Design the piston for one 20 mm bore of a double-acting pneumatic slide at up to 10 bar.

- It is 12 mm long between its clamping faces and sits on a 6.98 mm spigot.
- One face meets a rod shoulder 9.5 mm across. The other meets the flat hub, 12.8 mm across, of a magnet holder. The clamping force is 2,500 N.
- It carries a double-acting seal, 20 x 14 x 2.2, and a split guide ring, 17 mm inside and 3 mm wide.
- Air must not leak along the spigot; an O-ring 7 x 1 is available.
- A ring magnet next to it works switches outside the housing, so its field must not be drawn off.
- Thrust is 236 N.
- Yearly need: 4,000.

Brass C360 is non-magnetic and cuts cleanly, which suits a small piece with three grooves. Bore, grooves and outside are turned in one chucking so that they run true, and the back is then faced parallel.

The outside is 19.5 mm, 0.25 mm clear of the bore all round, so only seal and guide ring come near it. The seal groove is 14 mm across and 2.5 mm wide; the guide groove is 17 mm across and 3.2 mm wide. A 2 mm land parts them.

The O-ring lies in a recess 0.75 mm deep and 1.4 mm wide, open at the holder's side. It is turned without an inside groove tool, and the hub closes it on assembly. The rod shoulder bears on about 25 mm², so clamping presses with 2,500 / 25 = 100 MPa.

The part in build123d (millimetres):

```python
"""Piston. The face that the tail rod bears on lies at z = 0; the holder closes the O-ring's recess in the other."""

from build123d import *

BORE = 20
PISTON_D = 19.5
PISTON_L = 12
SEAL_AT, SEAL_GROOVE_D, SEAL_GROOVE_W = 2.5, 14, 2.5
WEAR_AT, WEAR_GROOVE_D, WEAR_GROOVE_W = 7, 17, 3.2
CORD_GROOVE_DEPTH = 0.75
CORD_GROOVE_W = 1.4
EDGE = 0.3  # chamfer of turned pieces
SPIGOT_D = 7

recess = SPIGOT_D / 2 + CORD_GROOVE_DEPTH
with BuildPart() as piston:
    with BuildSketch(Plane.XZ) as half:
        Polygon(
            (SPIGOT_D / 2, 0), (PISTON_D / 2, 0), (PISTON_D / 2, PISTON_L),
            (recess, PISTON_L), (recess, PISTON_L - CORD_GROOVE_W), (SPIGOT_D / 2, PISTON_L - CORD_GROOVE_W),
            align=None,
        )
        levels = half.vertices().group_by(Axis.Y)
        chamfer([*levels[0], *levels[-1]], EDGE)
        with Locations((SEAL_GROOVE_D / 2, SEAL_AT)):
            Rectangle(BORE / 2, SEAL_GROOVE_W, align=Align.MIN, mode=Mode.SUBTRACT)
        with Locations((WEAR_GROOVE_D / 2, WEAR_AT)):
            Rectangle(BORE / 2, WEAR_GROOVE_W, align=Align.MIN, mode=Mode.SUBTRACT)
    revolve(axis=Axis.Z)

result = piston.part
```
